An O-ring 4.5 x 1.5 on a small valve plunger can be blown off by 7 bar air from either side; this part keeps it in place and stops the plunger at its seat. Measured back from the flat seat, the plunger is 4.7 mm across up to 1.2 mm, then has a head of 8.76 mm up to 4 mm, then a collar of 10.4 mm. The seat surrounds a 5 mm hole at the bottom of an 11.8 mm chamber, through which the air must pass. A spring shuts the valve with about 22 N. The yearly quantity is 20.

A ring that is only stretched onto a shaft needs a wall outside it and a lip in front. I make both as one turned sleeve that slips over the plunger's head and butts on its collar.

The 8.8 mm bore leaves 0.04 mm on the head, a gap that retaining compound fills. At the front the bore slopes in to a 7 mm lip, like a dovetail. The mouth between lip and plunger is 1.15 mm wide, less than the ring's 1.5 mm cord, so the ring can't leave.

The sleeve is 4 mm long, so its front face lands on the seat when the ring is squeezed to 1.2 mm. Metal then takes the rest of the spring's force. Outside it is 10.4 mm, which leaves 24 mm² for air round it, more than the 5 mm hole. Brass allows the 0.8 mm wall and the fine lip to be turned cleanly.

The part in FreeCAD (millimetres):

```python
"""Seal shroud. Keeps the seat ring on the plunger against pressure from either side, and is the poppet's hard stop"""

import FreeCAD as App
import Part
from FreeCAD import Vector

SHROUD_D, SHROUD_L, SHROUD_BORE = 10.4, 4, 8.8
SHROUD_LIP = (7, 0.2, 0.7)  # bore, land, end of its slope: a dovetail whose mouth is 1.15 wide


def half_section(corners):
    """(radius, z) corners, to be revolved about Z."""
    points = [Vector(r, 0, z) for r, z in corners]
    return Part.Face(Part.makePolygon(points + points[:1]))


lip, land, slope = SHROUD_LIP
shroud = half_section([
    (lip / 2, 0),
    (SHROUD_D / 2, 0),
    (SHROUD_D / 2, SHROUD_L),
    (SHROUD_BORE / 2, SHROUD_L),
    (SHROUD_BORE / 2, slope),
    (lip / 2, land),
]).revolve(Vector(0, 0, 0), Vector(0, 0, 1), 360)

result = shroud
Part.show(result)
```
